A small camera cradle in a dry underwater housing tilts through 180 degrees, at up to 300 degrees a second, on one pivot at its side. Design that pivot.

Datum: the cradle's side face, distances outward along the tilt axis.

- The cradle has an M3 threaded insert, 4 mm long, flush with the datum. The hole behind it is clear to 7 mm deep.
- A plastic gear, 4 mm wide with a 3.1 mm hole, lies against the datum and must be clamped to the cradle. A peg stops it from turning. A 0.08 N m servo drives it through an equal gear; the pitch radius is 16 mm.
- The fixed bracket has a bronze bush of 6 mm bore, from 4.3 to 12.3 mm.

The cradle weighs about 40 g and its centre is 20 mm inside the datum. The pivot goes in from outside, after cradle and gear are in place, and must come out again for service. There are 3 mm of room beyond the bush. We build 400 a year.

One shoulder screw can be bearing pin, gear clamp and end stop together, so I turn it in one piece.

The journal is 5.97 mm, 0.03 mm under the bush's bore. It is 8.4 mm long: from the gear's face at 4.0 mm it reaches 12.4 mm, just past the bush. Tightening the screw therefore clamps the gear against the cradle and never the bush. The 9 mm head keeps 0.1 mm of play outside, and the gear has 0.3 mm on the other side.

The M3 end is 9.5 mm long. It passes the gear, fills the 4 mm insert and stops 1.5 mm short of the hole's end. Friction in the bush tugs at the screw with every tilt, and the plastic gear creeps under the clamp, so the thread alone won't hold. I secure it with a drop of low-strength threadlocker, which a screwdriver still breaks loose for service. The drop goes into the insert and not onto the screw, since any that smears into the bush would lock the journal. Each refitting takes a fresh drop.

The load is small. The cradle's 0.4 N at 28 mm from the bush's middle is 11 N mm. The servo at full torque adds more: 0.08 N m at 16 mm is 5 N, or 5.3 N square to teeth of 20 degrees, and at 6.3 mm from the bush's middle that makes 34 N mm. Together they are at most 45 N mm while the cradle swings freely. If something blocks the cradle, say 20 mm from the axis and in line with its centre, the servo stalls and the obstacle pushes back with 4 N, which at 28 mm adds up to 112 N mm. These 157 N mm press on the ends of the 6 x 8 mm bush with less than 3 N/mm2, so brass on bronze will do. The head is 2.4 mm thick, with a 1.2 mm screwdriver slot.

CAD program (build123d, mm):

```python
"""Tilt axle. z points outward along the tilt axis; z = 0 is the shoulder on the gear's outer face, 4 mm outside the cradle's side face."""

from collections import namedtuple
from math import dist, hypot
from build123d import *

Turned = namedtuple("Turned", "outside inside")


def turned(outside, inside=()):
    """A round piece from its corners (z, diameter, chamfer, radius of the arc that ends there), both lists with z rising."""
    lines = []
    for corners, toward in ((outside, -1), (inside, 1)):
        corners, line = [(*c, 0, 0)[:4] for c in corners], []
        for k, (z, d, bevel, arc) in enumerate(corners):
            if not bevel:
                line.append((z, d, arc))
                continue
            for n in (k - 1, k + 1):
                zn, dn = corners[n][:2] if 0 <= n < len(corners) else (z, d + toward)
                share = bevel / hypot(zn - z, (dn - d) / 2)
                line.append((z + (zn - z) * share, d + (dn - d) * share, 0))
        lines.append(line)
    return Turned(*lines)


def half_section(piece, plane=Plane.XZ):
    """The sketch that is revolved."""
    (first, *_), (last, *_) = piece.outside[0], piece.outside[-1]
    inside = piece.inside or [(first, 0, 0)]
    back = [(last, inside[-1][1]), *(p[:2] for p in inside[::-1]), (first, inside[0][1]), piece.outside[0][:2]]
    loop = [*piece.outside, *((z, d, 0) for z, d in back)]
    with BuildSketch(plane) as section:
        with BuildLine():
            for (z0, d0, _), (z1, d1, arc) in zip(loop, loop[1:]):
                if arc:
                    RadiusArc((d0 / 2, z0), (d1 / 2, z1), -arc)
                elif dist((z0, d0), (z1, d1)) > 1e-6:
                    Line((d0 / 2, z0), (d1 / 2, z1))
        make_face()
    return section.sketch


def block(xs, ys, zs, mode=Mode.ADD):
    with Locations((min(xs), min(ys), min(zs))):
        Box(*(abs(b - a) for a, b in (xs, ys, zs)), align=Align.MIN, mode=mode)


CRADLE_XS = (-20, 21)
CHEEK_XS = (-32.3, -24.3)
AXLE_D = 6
Gear = namedtuple("Gear", "module teeth width")
TILT_GEAR = Gear(0.8, 40, 4)
AXLE_L = CRADLE_XS[0] - TILT_GEAR.width - CHEEK_XS[0] + 0.1
AXLE = turned([(-9.5, 3, 0.3), (0, 3), (0, AXLE_D - 0.03, 0.3), (AXLE_L, AXLE_D - 0.03), (AXLE_L, 9), (AXLE_L + 2.4, 9, 0.4)])  # low-strength threadlocker in the insert holds the M3 end
AXLE_SLOT = (1.2, 1.2)

with BuildPart() as axle:
    revolve(half_section(AXLE), Axis.Z)
    block((-6, 6), (-AXLE_SLOT[0] / 2, AXLE_SLOT[0] / 2), (AXLE.outside[-1][0] - AXLE_SLOT[1], 20), Mode.SUBTRACT)

result = axle.part
```
